This lid closes a motor's electronics box and joins it to the motor. Datum: its face on the motor's neck, centred on the neck; z into the box, x toward the cable socket.

- Neck: bore 18 mm, 7.5 deep, then, from z -7.7, a 16 mm bore to seal with a 1.5 mm O-ring. Two 2 mm pins enter at z -2.4, at -30° and -90°; they alone hold the box on the neck, and stop it turning.
- Two leads pass up the neck; their plugs are 7.8 × 2.6 and 3.8 × 2.6 mm.
- Box body: rim at z 4.2, 30 mm wide with 2.7 mm walls, x -9.7 to 48, on a 1.5 mm gasket, 28.8 wide, pressed to 1.2; in front a nose 18.4 wide runs on to x -22.6, with a bay of radius 8.5 about x -5.5 inside; beyond x -17 and 48.8 the body's underside steps up to z 5.5; M2.5 screws at (52.8, ±11.7), (-19.5, 0); 2.5 mm locating holes at (52.8, ±5).
- Circuit board: underside at z 12.5, with two sockets that hang to z 9.6 within y ±7.3; M2 at x -3.4 and 25.8, y ±8.8; the cable's screen earths through these.
- IP64. 20,000 a year.

Stem, plate and board posts are cast as one piece in A380. That saves joints that would need sealing, and gives the cable's screen a metal path to the motor.

The stem steps from 18 to 16 mm. Its O-ring sits on the thinner tip, so it passes the pins' holes in the neck without touching them. The pins enter two blind holes 1.4 mm deep, which do not break into the 10 mm bore; both plugs pass through that.

The screws lie only at the ends, 72 mm apart, and the gasket must be squeezed between them too. A 3 mm plate alone would bow, so a raised deck and two ribs along the posts stiffen it. The deck also locates the gasket. Lands at both ends meet the body metal to metal and fix the gasket's gap at 1.2 mm; two pegs on the rear land locate the body.

The posts are faced together at z 12.5 and left bare, so the board's screw pads make contact.

The model, in FreeCAD:

```python
"""Box lid."""

import math
import FreeCAD as App
import Part
from FreeCAD import Vector

CORE_DRAFT, POCKET_DRAFT = 2, 3
LEAD_IN = 0.4
PITCH = {2: 0.4, 2.5: 0.45, 3: 0.5, 5: 0.8}
CLEAR = {2: 2.2, 2.5: 2.9, 3: 3.4}
DRILL_POINT, JIG_POINT = 140, 118
SEAT_PLAY = 0.06
GLAND_DEPTH = 1.2
GLAND_W = 2
GLAND_FROM = 1.5
NECK_H = 6
PILOT_H = 1.5
PILOT_ROOM = 1.7
STEM_D, STEM_L, STEM_BORE = 18, 12.5, 10
TIP_D, TIP_PLAY = 16, 0.14  # the O-ring on the thinner tip passes the pins' holes untouched
LOCK_Z = 3.6
LOCK_ANGLES = (-30, -90)
DOG_HOLE = 2.1
DOG_DEPTH = 1.4
BOX_FRONT = -9.7
BOX_REAR = 48
BOX_W = 30
BAY_X = -5.5
BAY_R = 8.5
NOSE_HALF, NOSE_BLEND, NOSE_R = 9.2, 3.8, 16
NOSE_ROWS = [(-1.5, -22.6), (14.5, -21.1), (30.5, -17)]  # height and tip
LEDGE_END = 56
RIM_FROM, RIM_TO, RIM_STEP, STEP_PLAY = -17, 48.8, 1.3, 0.2  # the seam steps up at both ends
LID_W, LID_T, LID_RECESS, LID_RELIEF = 28.8, 3, 1.4, (50, 0.4)
DECK_T, DECK_PLAY, RIB_W, RIB_TOP, RIB_END = 5.5, 0.3, 3, 9.5, 42  # the lid bears the gasket between its screws
NOTCH_R = 0.005  # all but sharp at the deck's foot, widening upward with the draft
GASKET_GAP = 1.2
GASKET_W = 3.1
LID_SCREW_AT = [(52.8, 11.7), (52.8, -11.7), (-19.5, 0)]
PEG_AT, PEG_D, PEG_H = [(52.8, 5), (52.8, -5)], 2.5, 1.5
POST_AT, POST_D, POST_H, POST_TAP = [(x, y) for x in (-3.4, 25.8) for y in (8.8, -8.8)], 4.8, 9.5, 4.2
LAND_TOP = LID_T + GASKET_GAP + RIM_STEP
TIP_Z = -NECK_H - PILOT_H
TIP_GLAND = -NECK_H - PILOT_ROOM - GLAND_FROM


def polar(radius, angle):
    return radius * math.cos(math.radians(angle)), radius * math.sin(math.radians(angle))


def slope(height, angle):
    return height * math.tan(math.radians(angle))


def drill_point(d, angle=DRILL_POINT):
    return slope(d / 2, 90 - angle / 2)


def core_depth(size, depth):
    """Depth of the core hole's full diameter under a blind thread."""
    return depth + 1.6 * PITCH[size]


def half_section(points):
    """An outline of (radius, z), revolved about Z."""
    corners = [Vector(r, 0, z) for r, z in points]
    face = Part.Face(Part.makePolygon(corners + corners[:1]))
    return face.revolve(Vector(0, 0, 0), Vector(0, 0, 1), 360)


def crosswise(points):
    """A prism across the whole lid, from an outline of (x, z)."""
    corners = [Vector(x, -BOX_W, z) for x, z in points]
    return Part.Face(Part.makePolygon(corners + corners[:1])).extrude(Vector(0, 2 * BOX_W, 0))


def outline(arcs, inset, z):
    """Arcs of (x, y, radius, from angle, to angle) joined by lines, anticlockwise; hollow arcs turn clockwise."""
    curves = []
    for x, y, radius, start, end in arcs:
        r = radius - inset if end > start else radius + inset
        curves.append([Vector(x, y, z) + Vector(*polar(r, a), 0) for a in (start, (start + end) / 2, end)])
    edges = []
    for i, points in enumerate(curves):
        edges.append(Part.Arc(*points).toShape())
        following = curves[(i + 1) % len(curves)][0]
        if points[2].distanceToPoint(following) > 1e-6:
            edges.append(Part.LineSegment(points[2], following).toShape())
    return Part.Wire(edges)


def drafted(arcs, z, height, angle):
    """A boss on the outline, narrowing upward."""
    return Part.makeLoft([outline(arcs, 0, z), outline(arcs, slope(height, angle), z + height)], True, True)


def drafted_pin(x, y, z, radius, height, angle):
    return Part.makeCone(radius, radius - slope(height, angle), height, Vector(x, y, z))


def other_side(side):
    """The arcs mirrored in the XZ plane, still in anticlockwise order."""
    return [(x, -y, radius, -end, -start) for x, y, radius, start, end in reversed(side)]


def square(x, y, size, radius):
    a = size / 2 - radius
    return [(x + a, y + a, radius, 0, 90), (x - a, y + a, radius, 90, 180),
            (x - a, y - a, radius, 180, 270), (x + a, y - a, radius, 270, 360)]


def slot(x_from, x_to, y, width):
    """A slot along X between the centres of its ends."""
    return [(x_to, y, width / 2, -90, 90), (x_from, y, width / 2, 90, 270)]


def blind_hole(d, depth, angle=DRILL_POINT):
    """A drilled hole from z = 0 downward."""
    return half_section([(0, 0), (d / 2, 0), (d / 2, -depth), (0, -depth - drill_point(d, angle))])


def tapped_hole(size, depth):
    """A blind thread with its core hole, from z = 0 downward."""
    core = blind_hole(size - PITCH[size], core_depth(size, depth))
    return core.fuse(Part.makeCylinder(size / 2, depth, Vector(0, 0, -depth))).removeSplitter()


def lid_recesses():
    """Room for the heads of the lid's screws, open to its edge, and the shallow step across its tail."""
    recesses = [drafted(square(x + 2, y + math.copysign(2, y), 9.4, 2), 0, LID_RECESS, 5) for x, y in LID_SCREW_AT[:2]]
    x = LID_SCREW_AT[2][0] - 2
    reach = (9.4 - 5.4) / 2
    recesses.append(drafted(slot(x - reach, x + reach, 0, 5.4), 0, LID_RECESS, 5))
    x, depth = LID_RELIEF
    recesses.append(crosswise([(x - depth, 0), (LEDGE_END + 1, 0), (LEDGE_END + 1, depth), (x, depth)]))
    return recesses


def gasket_plan(inset):
    front, rear, half, radius = BOX_FRONT + inset, BOX_REAR - inset, LID_W / 2 - inset, 1.5
    bay = BAY_R + GASKET_W - 0.3 - inset
    # Notches where the bay's circle meets the front
    notch_x = front - NOTCH_R
    notch_y = math.sqrt((bay + NOTCH_R) ** 2 - (notch_x - BAY_X) ** 2)
    angle = math.degrees(math.atan2(notch_y, notch_x - BAY_X))
    side = [(rear - radius, half - radius, radius, 0, 90),
            (front + radius, half - radius, radius, 90, 180),
            (notch_x, notch_y, NOTCH_R, 0, angle - 180)]
    return side + [(BAY_X, 0, bay, angle, 360 - angle)] + other_side(side)


def lid_body():
    half, crown = LID_W / 2, NOSE_ROWS[0][1] + NOSE_R
    # One side in plan: from the tail to the front wall, through the blend, and on along the cheek past the tip
    side = [(LEDGE_END - 2, half - 2, 2, 0, 90),
            (BOX_FRONT + 0.8, half - 0.8, 0.8, 90, 180),
            (BOX_FRONT - NOSE_BLEND, NOSE_HALF + NOSE_BLEND, NOSE_BLEND, 0, -90),
            (NOSE_ROWS[0][1], NOSE_HALF - 1, 1, 90, 180)]
    body = drafted(side + other_side(side), 0, LAND_TOP, CORE_DRAFT)
    nose = drafted_pin(crown, 0, 0, NOSE_R, LAND_TOP, CORE_DRAFT)
    rest = Part.makeBox(LEDGE_END - crown + 1, BOX_W, LAND_TOP, Vector(crown, -BOX_W / 2, 0))
    return body.common(nose.fuse(rest).removeSplitter())


stem, tip, floor, posts = (STEM_D - SEAT_PLAY) / 2, (TIP_D - TIP_PLAY) / 2, TIP_D / 2 - GLAND_DEPTH, LID_T + POST_H
front, rear, lean = RIM_FROM - STEP_PLAY, RIM_TO + STEP_PLAY, slope(LAND_TOP - LID_T, POCKET_DRAFT)
lid = lid_body()
# Bed of the gasket, between the lands that the screws draw tight
lid = lid.cut(crosswise([(front, LID_T), (rear, LID_T), (rear + lean, LAND_TOP), (front - lean, LAND_TOP)]))
for recess in lid_recesses():
    lid = lid.cut(recess)

bosses = [drafted_pin(x, y, LAND_TOP, PEG_D / 2 - 0.1, PEG_H, 5) for x, y in PEG_AT]
# The bare posts earth the cable's screen
bosses += [drafted_pin(x, y, LID_T, POST_D / 2, POST_H, 1.5) for x, y in POST_AT]
# A deck that locates the gasket, and two ribs along the posts
bosses.append(drafted(gasket_plan(GASKET_W + DECK_PLAY), LID_T, DECK_T - LID_T, POCKET_DRAFT))
bosses += [drafted(slot(x, RIB_END, y, RIB_W), DECK_T, RIB_TOP - DECK_T, 1.5) for x, y in POST_AT[:2]]
bosses.append(half_section([(0, 0), (stem, 0), (stem, TIP_Z + LEAD_IN), (stem - LEAD_IN, TIP_Z), (tip, TIP_Z), (tip, TIP_GLAND),
                            (floor, TIP_GLAND), (floor, TIP_GLAND - GLAND_W), (tip, TIP_GLAND - GLAND_W), (tip, LEAD_IN - STEM_L),
                            (tip - LEAD_IN, -STEM_L), (0, -STEM_L)]))
lid = lid.multiFuse(bosses).removeSplitter()

bore = STEM_BORE / 2
holes = [half_section([(0, -STEM_L), (bore + 0.3, -STEM_L), (bore - 0.3, LID_T - 0.6), (bore + 0.3, DECK_T), (0, DECK_T)])]
for angle in LOCK_ANGLES:
    hole = blind_hole(DOG_HOLE, DOG_DEPTH, JIG_POINT)
    hole.Placement = App.Placement(Vector(*polar(STEM_D / 2, angle), LOCK_Z - NECK_H),
                                   App.Rotation(Vector(0, 0, 1), Vector(*polar(1, angle), 0)))
    holes.append(hole)
for x, y in LID_SCREW_AT:
    holes.append(Part.makeCylinder(CLEAR[2.5] / 2, LAND_TOP + 2, Vector(x, y, -1)))
for x, y in POST_AT:
    holes.append(tapped_hole(2, POST_TAP).translated(Vector(x, y, posts)))
for hole in holes:
    lid = lid.cut(hole)

result = lid.removeSplitter()
Part.show(result)
```
